Gripped housing of a thumb-operated syringe dispenser. Heights are from its underside, distances from the common axis of syringe and button.
- Syringe: flange 24 × 3.5 mm, underside at 3.7; barrel up to 20 mm; enters from the front, under a leaf spring.
- Piston carriage: 9.7 mm radius; rises 49.4 mm, its stop then reaching 98. Its rack is 12 mm wide, its front face 14.65 in front.
- Through the front: fill slide (8.1 mm neck) and clamp lever (8 mm wide; pivot at 32.5, 8.5 in front). The raised lever must stay shut; its cheeks, 15.6 mm over both, reach 3.9 behind the pivot.
- Dose cam: 19.3 mm foot at 101, on a 3 mm axle.
- Cap: joint at 166.5, 43.6 mm wide; front hook, screw 18.4 behind. Under it, from 167.5 up, a dial turns 120°, clicked by a 3 mm ball 14.3 behind; its stop lug, about 50° wide, hangs 1.6 mm lower, 13.7 to 15.1 from the axis.
- Volume chart: adhesive, 0.2 mm thick, 35 mm high from 15 up, round the rear half of the grip.
- 30 N downwards; ethanol wipes; grip at most 30 × 35 mm; 20,000 a year.

The cam needs a floor in the middle of a long tube, and the carriage needs a straight run below it. I mould the body in ABS with two long cores that meet at a 3 mm ledge, from 98 to 101 mm. The ledge carries the cam, guides the rack and stops the carriage.

Draft of 0.5° widens the lower bore by 0.86 mm a side over 98 mm, too much for a guide. Parallel rails do that work: two behind the front wall for the rack, and two at 55° either side of the rear, 9.8 mm from the axis, which leave the carriage 0.1 mm.

Two ribs stand 0.2 mm behind the raised lever's cheeks, so it can't open. They end above the pivot's lowest position, where it can.

The flange snaps in behind 0.35 mm ridges, and two pads stop it 0.4 mm up. The grip is 27 × 30.7 mm, with 16 grooves 0.45 mm deep.

The model, in build123d:

```python
"""Body."""

from math import cos, radians, sin, tan
from build123d import *

DRAFT = 0.5
LEAN = tan(radians(DRAFT))
PLAY = 0.15  # a side, between mouldings that slide
GUIDE = 0.1  # the same on the guides that meter the dose
AXLE_D = 3
FLANGE_D = 24
FLANGE_T = 3.5
GRIP_R, BACK_ARC, FRONT, FRONT_HALF = 13.5, 194, -17.2, 9.2
FOOT_R, FOOT_H, FOOT_FRONT, FOOT_HALF = 14.6, 12.5, -8.6, 13
STEP_Z, STEP_ANGLE = 32.9, 32
SEAT_Z, SEAT_R, MOUTH_R = 3.7, FLANGE_D / 2 + 0.2, 10.9
SEAT_TOP, SEAT_BACK, RIDGE, SHELF_Z, SHELF_TOP = 10, 12.8, 0.35, 8, 8.85
PAD_Z = SEAT_Z + FLANGE_T + RIDGE + 0.05
WINDOW_X, WINDOW_W, WINDOW_TOP, REAR_WINDOW_X, PILLAR_HALF = -5.5, 7.3, 9.5, 6.3, 2.8
GROOVES, GROOVE_Z, GROOVE_PITCH, GROOVE_ARC = 16, 58, 6.25, 198
CHART_Z, CHART_H, CHART_T, CHART_CORNER = 15, 35, 0.2, 2
SLOT_W, REBATE_W, SLOT_Z, SLOT_TOP = 8.4, 10.2, 80, 154.5
LEVER_SLOT_TOP = 69.5
FLARE = [(155, 0), (157.5, 0.06), (159.7, 0.2), (161.6, 0.42), (163.3, 0.7), (164.8, 1)]  # height, share of the way to the rim
RIM_R, NOSE, SEAM_Z = 21.8, 6, 166.5
FUNNEL = [(155, 11, 0), (159, 12.2, 0.6), (162, 13.9, 1.8), (164, 15.9, 3.2), (165.6, 18, 4.8)]  # height, radius, nose
LIP_R, LIP_H, POST_HALF = 19.4, 1, 1.2
LEDGE_Z, LEDGE_TOP, LOWER_R, UPPER_R, INNER_FRONT, INNER_HALF = 98, 101, 10, 11, -14.8, 7.8
RAIL_X, RAIL_R, RAIL_W, RAIL_ANGLE, LOCK_RIB_T, LOCK_RIB_Y = -14.7, 9.8, 1.2, 55, 2, 6.6
SCREW_X, BOSS_TOP, DETENT_X, DETENT_HALF, DETENT_FLOOR, BALL_D = 18.4, 173.5, 14.3, 2.8, 161, 3
HOOK_X = -16.3
HOOK_W = 7
CATCH_Z = 156.5
DIAL_Z = 167.5
RACK_BACK = RAIL_X + GUIDE / 2
RACK_FACE = -12.4
CREST_X = -10.4
RACK_HALF = 6
RACK_Z = 40
SLEEVE_Z = 128
CAM_H = 42.5
CAM_R = 10
CAM_FOOT_R = CAM_R - CAM_H * LEAN
CLIP_HALF = 3.7
BARB = 0.45
PIN_X, PIN_Z, LEVER_OPEN = -8.5, 32.5, 110
ROOF = -6.5
FORK_HALF = 7.8
FORK_FRONT = -2.3
LOCK_X, LOCK_R = 3.9, 7.4  # back edge and rim of the lever's cheeks
LEAF_TONGUE = 3.6
BASE = (Align.CENTER, Align.CENTER, Align.MIN)
HUNG = (Align.CENTER, Align.CENTER, Align.MAX)


def up(z):
    return Plane.XY.offset(z)


def down(z):
    return Plane((0, 0, z), x_dir=(1, 0, 0), z_dir=(0, 0, -1))


def rearward(x):
    return Plane.YZ.offset(x)


def forward(x):
    return Plane((x, 0, 0), x_dir=(0, -1, 0), z_dir=(-1, 0, 0))


def polar(r, angle):
    return r * cos(radians(angle)), r * sin(radians(angle))


def span(x0, x1, y0, y1, mode=Mode.ADD):
    """A rectangle by its limits."""
    return Polygon((x0, y0), (x1, y0), (x1, y1), (x0, y1), align=None, mode=mode)


def grip_section(r, front, half, corner):
    """A round back, two gently crowned sides and a flat front."""
    x, y = polar(r, BACK_ARC / 2)
    with BuildSketch() as section:
        with BuildLine():
            ThreePointArc((x, -y), (r, 0), (x, y))
            TangentArc((x, y), (front, half), tangent=(-y, x))
            Line((front, half), (front, -half))
            TangentArc((x, -y), (front, -half), tangent=(-y, -x))
        make_face()
        fillet(section.vertices().group_by(Axis.X)[0], corner)
    return section.sketch


def egg_point(way, r, nose):
    return way * (r + nose * max(way.X, 0) ** 5)


def egg(r, nose=NOSE):
    """A circle drawn out at the back into the finger rest."""
    with BuildSketch() as section:
        with BuildLine():
            Spline([egg_point(Vector(polar(1, a)), r, nose) for a in range(-180, 180, 10)], periodic=True)
        make_face()
    return section.sketch


def flare_section(share):
    """The outline that lies this share of the way from the grip to the rim."""
    grip = grip_section(GRIP_R, FRONT, FRONT_HALF, 2)
    with BuildSketch() as section:
        with BuildLine():
            for edge in grip.edges():
                count = 4 + int(edge.length / 4)
                points = [edge @ (i / count) for i in range(count + 1)]
                Spline([p + (egg_point(p.normalized(), RIM_R, NOSE) - p) * share for p in points])
        make_face()
    return section.sketch if share else grip


def bore(plane, r, depth):
    """One of the body's two rooms, narrowing to radius r at the ledge."""
    grow = depth * LEAN
    with BuildPart() as room:
        with BuildSketch(plane):
            add(grip_section(r + grow, INNER_FRONT - grow, INNER_HALF + grow, 0.6 + grow))
        extrude(amount=depth, taper=DRAFT)
    return room.part


def lower_bore():
    return bore(up(0), LOWER_R, LEDGE_Z)


def upper_bore():
    return bore(down(SEAM_Z), UPPER_R, SEAM_Z - LEDGE_TOP)


def hook_channel():
    """The way down the front wall for the cap's snap arm."""
    with BuildPart() as channel:
        with BuildSketch(down(SEAM_Z)):
            span(HOOK_X - 0.38, INNER_FRONT + 0.5, -HOOK_W / 2 - 0.7, HOOK_W / 2 + 0.7)
        extrude(amount=SEAM_Z - SLOT_TOP, taper=2)
    return channel.part


def tip_seat():
    """The groove for the barrel's flange and the mouth for the barrel, both open to the front."""
    with BuildPart() as seat:
        Cylinder(MOUTH_R, 2 * SEAT_Z)
        with Locations((0, 0, SEAT_Z)):
            Cylinder(SEAT_R, SEAT_TOP - SEAT_Z, align=BASE)
        split(bisect_by=Plane.YZ)
        extrude(seat.faces().sort_by(Axis.X)[0], amount=1 - FOOT_FRONT, taper=-DRAFT)
        with BuildSketch(up(SHELF_TOP)):
            span(MOUTH_R, SEAT_BACK, -LEAF_TONGUE / 2 - PLAY, LEAF_TONGUE / 2 + PLAY)
        extrude(amount=SEAT_TOP - SHELF_TOP)
    return seat.part


def seat_mouth():
    """The funnel that leads the flange up onto the lip."""
    with BuildPart() as mouth:
        with BuildSketch(Plane.XZ):
            Polygon((FOOT_FRONT, SEAT_Z - 1), (WINDOW_X, SEAT_Z + RIDGE), (WINDOW_X, SHELF_Z - 0.3), (FOOT_FRONT, SHELF_Z + 0.3), align=None)
        extrude(amount=SEAT_R + 0.1, both=True)
    return mouth.part


def lip_reliefs():
    """The lip is cut back under the pillars between the windows, and under its mouth."""
    with BuildPart() as reliefs:
        with BuildSketch():
            span(LOWER_R, MOUTH_R + 0.9, -2, 2)
        extrude(amount=SEAT_Z + 0.5, taper=1)
        with BuildSketch():
            Circle(SEAT_R + 0.15)
            span(WINDOW_X + WINDOW_W - 0.2, REAR_WINDOW_X + 0.2, -FOOT_R, FOOT_R, Mode.INTERSECT)
        extrude(amount=PAD_Z, taper=DRAFT)
        with BuildSketch():
            Polygon((WINDOW_X + 0.3, -MOUTH_R), (WINDOW_X + 0.3, MOUTH_R), (FOOT_FRONT - 0.2, SEAT_R - 0.2), (FOOT_FRONT - 0.2, 0.2 - SEAT_R), align=None)
        extrude(amount=1.5, taper=1)
    return reliefs.part


def cutaway():
    """The open front below the step, where the tip goes in."""
    with BuildPart() as room:
        with BuildSketch(Plane.XZ):
            x, z = polar(40, 180 - STEP_ANGLE)
            Polygon((FOOT_FRONT, -1), (FOOT_FRONT, STEP_Z), (FOOT_FRONT + x, STEP_Z + z), (FOOT_FRONT + x, -1), align=None)
        extrude(amount=FOOT_R + 1, both=True)
    return room.part


def make_chart(margin=0):
    """The adhesive volume chart; with a margin, its recess."""
    with BuildPart() as chart:
        with BuildSketch(Plane.XZ):
            with Locations((GRIP_R, CHART_H / 2)):
                RectangleRounded(2 * (GRIP_R + margin), CHART_H + 2 * margin, CHART_CORNER + margin)
        extrude(amount=FOOT_R, both=True)
        with BuildSketch(up(-1)):
            Circle(GRIP_R + margin)
            Circle(GRIP_R - CHART_T, mode=Mode.SUBTRACT)
        extrude(amount=CHART_H + 2, mode=Mode.INTERSECT)
    return chart.part


with BuildPart() as body:
    # Flare, rim, grip and foot
    for z, share in FLARE:
        with BuildSketch(up(z)):
            add(flare_section(share))
    loft()
    extrude(body.faces().sort_by(Axis.Z)[-1], amount=SEAM_Z - FLARE[-1][0])
    fillet(body.edges().filter_by_position(Axis.Z, FLARE[-1][0] - 0.1, FLARE[-1][0] + 0.1), 1)
    with BuildSketch(up(FOOT_H)):
        add(flare_section(0))
    extrude(amount=FLARE[0][0] - FOOT_H)
    for plane, height, slope in ((down(FOOT_H), FOOT_H, 3), (up(FOOT_H), 1.5, 38)):
        with BuildSketch(plane):
            add(grip_section(FOOT_R, 2 * FOOT_FRONT, FOOT_HALF, 2))
        extrude(amount=height, taper=slope)
    add(cutaway(), mode=Mode.SUBTRACT)
    fillet(body.edges().group_by(Axis.Z)[0], 0.5)
    # Grip grooves and the chart's recess
    with BuildSketch(Plane.XZ.rotated((0, 0, -GROOVE_ARC / 2))):
        with Locations([(GRIP_R, GROOVE_Z + i * GROOVE_PITCH) for i in range(GROOVES)]):
            Polygon((-0.45, 0), (0.45, -2.4), (0.45, 0.3), align=None)
    revolve(axis=Axis.Z, revolution_arc=GROOVE_ARC, mode=Mode.SUBTRACT)
    with Locations((0, 0, CHART_Z)):
        add(make_chart(0.2), mode=Mode.SUBTRACT)
    # The two rooms, the hollow of the flare and the rebate for the cap
    add([lower_bore(), upper_bore()], mode=Mode.SUBTRACT)
    for z, r, nose in FUNNEL:
        with BuildSketch(up(z)):
            add(egg(r, nose))
    loft(mode=Mode.SUBTRACT)
    with BuildSketch(down(SEAM_Z)):
        add(egg(LIP_R + 0.1))
    extrude(amount=LIP_H + 0.1, mode=Mode.SUBTRACT)
    # Two rails for the rack and two for the holder: their narrow crests are parallel, draw-polished in the cores
    with BuildSketch(Plane.XZ.offset(-RACK_HALF), Plane.XZ.offset(RACK_HALF - RAIL_W)):
        span(FRONT + 1, RAIL_X, RACK_Z - 1.5, SLOT_TOP - 4)
    extrude(amount=RAIL_W)
    for angle in (RAIL_ANGLE, -RAIL_ANGLE):
        with BuildSketch(Plane.YZ.rotated((0, 0, angle)).offset(RAIL_R)):
            with Locations((0, PIN_Z + ROOF - 2)):
                Trapezoid(RAIL_W + 1.4, LEDGE_Z - PIN_Z - ROOF + 2, 90 + DRAFT + 0.05, align=(Align.CENTER, Align.MIN))
        extrude(amount=MOUTH_R - RAIL_R)
    # Two lock ribs: the cheeks of an unlatched lever stand under their ends, and those of a raised one before their faces
    with BuildSketch(Plane.XZ.offset(-MOUTH_R), Plane.XZ.offset(LOCK_RIB_Y)):
        with Locations((PIN_X, PIN_Z)):
            face, top = LOCK_X + 0.2, LEDGE_Z - PIN_Z
            Polygon((face, 0), (face + LOCK_RIB_T, 0), (face + LOCK_RIB_T + 0.6, top), (face, top), align=None)
            Circle(LOCK_R + 0.25, mode=Mode.SUBTRACT)
    extrude(amount=MOUTH_R - LOCK_RIB_Y)
    # Three ribs centre the dose cam
    with BuildSketch(up(LEDGE_TOP)):
        with PolarLocations(0, 3):
            span(CAM_FOOT_R + GUIDE, GRIP_R - 0.7, -0.9, 0.9)
    extrude(amount=SLEEVE_Z - LEDGE_TOP, taper=DRAFT)
    # The ledge carries the cam and guides the rack
    with BuildSketch(up(LEDGE_Z)):
        Circle(AXLE_D / 2 + GUIDE)
        span(RAIL_X, RACK_FACE + GUIDE, -RACK_HALF - GUIDE, RACK_HALF + GUIDE)
        span(RACK_FACE, CREST_X + 0.3, -CLIP_HALF - BARB - 0.3, CLIP_HALF + BARB + 0.3)
    extrude(amount=LEDGE_TOP - LEDGE_Z, mode=Mode.SUBTRACT)
    # Bosses for the detent and the cap's screw
    with BuildPart():
        with BuildSketch(up(FLARE[0][0])):
            with Locations(((DETENT_X + SCREW_X) / 2 - 0.7, 0)):
                RectangleRounded(7.6, 2 * DETENT_HALF + 0.2, 1.5)
        extrude(amount=DIAL_Z - 0.2 - FLARE[0][0], taper=DRAFT)
        with Locations((SCREW_X, 0, BOSS_TOP)):
            Cone(2.35, 2.2, 14, align=HUNG)
        split(bisect_by=Plane((DETENT_X, 0, DETENT_FLOOR - 2), z_dir=(-0.7, 0, 1)))
    with Locations((DETENT_X, 0, DETENT_FLOOR)):
        Cylinder(BALL_D / 2 + 0.1, 7, align=BASE, mode=Mode.SUBTRACT)
    with Locations((SCREW_X, 0, BOSS_TOP)):
        Cone(0.8, 0.9, 9.5, align=HUNG, mode=Mode.SUBTRACT)
    # Two ribs end the dial's turn
    with BuildSketch(Plane.YZ):
        Polygon((12.4, 158.5), (16.8, 163.5), (16.6, DIAL_Z - 0.2), (12.6, DIAL_Z - 0.2), align=None)
        mirror(about=Plane.YZ)
    extrude(amount=POST_HALF, both=True)
    # The cap's snap arm catches in a notch at the top of the slide's slot
    add(hook_channel(), mode=Mode.SUBTRACT)
    with BuildSketch(forward(RACK_BACK)):
        span(-HOOK_W / 2 - PLAY, HOOK_W / 2 + PLAY, SLOT_TOP - 1, CATCH_Z)
    extrude(amount=4, mode=Mode.SUBTRACT)
    # The open lever lies flat on a land under the step
    with Locations(Pos(PIN_X, 0, PIN_Z) * Rot(Y=LEVER_OPEN) * Pos(FORK_FRONT + 1, 0, -9)):
        Box(2, 2 * FORK_HALF + 0.6, 4, mode=Mode.SUBTRACT)
    # Slots for the lever and the slide
    with BuildSketch(rearward(FRONT)):
        span(-SLOT_W / 2, SLOT_W / 2, STEP_Z, LEVER_SLOT_TOP)
        span(-SLOT_W / 2, SLOT_W / 2, SLOT_Z, SLOT_TOP)
        span(-REBATE_W / 2, REBATE_W / 2, SLOT_TOP - 3, SLOT_TOP)
    extrude(amount=RACK_BACK - FRONT, mode=Mode.SUBTRACT)
    with BuildSketch(rearward(FRONT)):
        span(-REBATE_W / 2, REBATE_W / 2, SLOT_Z, SLOT_TOP)
    extrude(amount=0.7, mode=Mode.SUBTRACT)
    # Tip seat and its four windows
    seat = tip_seat()
    add(seat, mode=Mode.SUBTRACT)
    with BuildPart(mode=Mode.SUBTRACT):
        for x, width, sill, inner in ((WINDOW_X, WINDOW_W, SEAT_Z - 0.1, LOWER_R), (REAR_WINDOW_X, 10, SEAT_Z + 0.05, PILLAR_HALF)):
            with BuildSketch(Plane.XZ.offset(-FOOT_R)):
                span(x, x + width, sill, WINDOW_TOP)
            extrude(amount=FOOT_R - inner, taper=DRAFT)
        mirror(about=Plane.XZ)
    # The flange clicks in behind two ridges, two pads stop it when filling lifts it, and three shelves carry the spring's ends
    with BuildSketch(Plane.XZ.offset(-FOOT_HALF), Plane.XZ.offset(MOUTH_R)):
        Polygon((WINDOW_X - 1.5, SEAT_Z - RIDGE), (WINDOW_X + 1, SEAT_Z - RIDGE), (WINDOW_X, SEAT_Z + RIDGE), (WINDOW_X - 1.5, SEAT_Z + RIDGE), align=None)
        span(FOOT_FRONT, WINDOW_X, SHELF_Z, SHELF_TOP)
    extrude(amount=FOOT_HALF - MOUTH_R)
    with BuildSketch(up(PAD_Z)):
        span(WINDOW_X + WINDOW_W, REAR_WINDOW_X, MOUTH_R, FOOT_R)
        Circle(SEAT_BACK, mode=Mode.INTERSECT)
        mirror(about=Plane.XZ)
    extrude(amount=SEAT_TOP - PAD_Z)
    with BuildSketch(up(SHELF_Z)):
        span(MOUTH_R, SEAT_BACK, -PILLAR_HALF, PILLAR_HALF)
    extrude(amount=SHELF_TOP - SHELF_Z)
    add([seat_mouth(), lip_reliefs()], mode=Mode.SUBTRACT)
    # The windows' sides are bevelled outside, and the foot's shoulder is rounded
    sides = body.edges().filter_by_position(Axis.Z, FOOT_H / 2, PAD_Z).filter_by(lambda e: e.center().X > WINDOW_X - 1 and e.length < WINDOW_TOP)
    chamfer(sides.filter_by(lambda e: e.distance_to(seat) > 1.2), 0.5)
    fillet(body.edges().filter_by_position(Axis.Z, FOOT_H - 0.1, FOOT_H + 0.1), 2)

result = body.part
```
